- Job: still backbone of a conveyor drum; motor and gears hang on it, the drum turns round it.
- Datum: drum's cable-end face, z = 0; far face z = 362.
- Bearings, bore 20 mm, slide on at z 4–16 and 346–358. Oil-seal lips run just inboard.
- End caps seat at z 0 and 362. Sockets 18.05 × 12 mm, narrow across y; floors at z −17 and 382. M8 screws press from +x at z −9 and 371. An 18 mm O-ring seals at z 0.9.
- Hubs, bore 20.02, pinned by 8 mm pins along x at z 118.6 and 324.
- A 7 mm cable enters axially at the near end through a rubber plug (9.6 mm free, head 1.6 thick). It surfaces toward +x between z 26 and 62, past a 1.2 mm rubber lining.
- Load: 1,000 N per bearing along y, reacted at z −13 and 375; slope 10 minutes at most. 42 Nm from z 324 to either cap; 105 at stall, shared by both.
- Hot oil inside, wash water outside. 20,000 a year.

Slope decides the diameter. The moment is 1,000 N × 23 mm = 23 Nm, and a 20 mm steel bar slopes 8.4 minutes under it. The bar is stainless 420, bought ground to 20 mm g6 (−0.020 to −0.007), so bearings slide on and seal lips get a smooth, rust-resistant track.

Both ends are turned to 18 mm and milled to 11.95 over flats. The near end is 15 mm long, which leaves room for the plug's head before the cap's floor; the far end is 19.5. A rounded cone at about 24° leads from 18 to 20 mm, so seal lips ride up it uncut. Flats 7 mm off the axis seat the screws.

A 9 mm bore squeezes the plug. It meets a milled window, 28 × 10 mm, centred at z 44. The length lets the cable climb out in an easy bend, and the width leaves 7.6 mm inside the lining. The window starts at z 30, so the seal's track stays whole.

CAD program (CadQuery, mm):

```python
"""Fixed shaft."""

import cadquery as cq

SHELL_L = 340
RIM_L = 11
RECESS_L = 4
HUB_L = 26
WIDTH = SHELL_L + 2 * RIM_L
CAP_L = 20
SET_AT = -9
SHAFT_D = 20
TANG_D = 18
TANG_W = 12
TANG_PLAY = 0.05
NEAR_TANG, FAR_TANG, TANG_EDGE = 15, 19.5, 0.8
LEAD_L, LEAD_R = 2.2, 2  # lead-in to ISO 6194: the oil seals' lips clear the tangs and ride up this cone
FLAT_H, FLAT_L = 7, 9  # seats of the set screws
DUCT_D, DUCT_END = 9, 50
WINDOW_AT, WINDOW_L, WINDOW_W, WINDOW_FLOOR = 44, 28, 10, 1.5  # the cable climbs out in bends of three diameters
PIN_D = 8
NECK_L = 18
PIN_AT = 8
FACES = 8, 12, 30  # wider from stage to stage, as the torque grows
END_PLAY = 0.4
COLLAR = 1
CARRIER_T = 10
ANCHOR_T = 6.5
THRUST_L = 4.7  # thrust ring between the motor and the gears
STAGES = len(FACES)
STAGE_L = [COLLAR + face + END_PLAY for face in FACES]
MOTOR_L = 104
ANCHOR_AT = WIDTH - HUB_L - 2 - NECK_L - ANCHOR_T
STAGE_AT = [ANCHOR_AT - sum(STAGE_L[k:]) - (STAGES - 1 - k) * CARRIER_T for k in range(STAGES)]
RING_AT = STAGE_AT[0]
MOTOR_AT = RING_AT - THRUST_L - MOTOR_L
PINS_AT = MOTOR_AT - PIN_AT, ANCHOR_AT + ANCHOR_T + PIN_AT

lead = [(TANG_D / 2, RECESS_L - LEAD_L), (SHAFT_D / 2, RECESS_L)]
bar = (
    cq.Sketch()
    .polygon([(0, -NEAR_TANG), (TANG_D / 2, -NEAR_TANG), *lead, *[(r, WIDTH - z) for r, z in reversed(lead)],
              (TANG_D / 2, WIDTH + FAR_TANG), (0, WIDTH + FAR_TANG), (0, -NEAR_TANG)])
    .vertices(">X")
    .fillet(LEAD_R)
    .reset()
)
shaft = cq.Workplane("XZ").placeSketch(bar).revolve(360, (0, 0, 0), (0, 1, 0))

for z, length in (0, -CAP_L), (WIDTH, CAP_L):
    shaft = shaft.cut(
        cq.Workplane("XY", origin=(0, 0, z))
        .rarray(1, TANG_W - TANG_PLAY + SHAFT_D, 1, 2)
        .rect(SHAFT_D, SHAFT_D)
        .extrude(length)
    )
shaft = shaft.faces("<Z or >Z").edges().chamfer(TANG_EDGE)

duct = (
    cq.Workplane("XZ")
    .polyline([(0, -NEAR_TANG), (DUCT_D / 2, -NEAR_TANG), (DUCT_D / 2, DUCT_END), (0, DUCT_END + 0.3 * DUCT_D)])
    .close()
    .revolve(360, (0, 0, 0), (0, 1, 0))
)
# the cable's way into the drum
window = (
    cq.Workplane("YZ", origin=(WINDOW_FLOOR, 0, WINDOW_AT))
    .slot2D(WINDOW_L, WINDOW_W, 90)
    .extrude(SHAFT_D)
)
flats = (
    cq.Workplane("YZ", origin=(FLAT_H, 0, 0))
    .pushPoints([(0, SET_AT), (0, WIDTH - SET_AT)])
    .rect(SHAFT_D, FLAT_L)
    .extrude(SHAFT_D)
)
pins = (
    cq.Workplane("YZ")
    .pushPoints([(0, z) for z in PINS_AT])
    .circle(PIN_D / 2)
    .extrude(SHAFT_D, both=True)
)

result = shaft.cut(duct).cut(window).cut(flats).cut(pins)
```
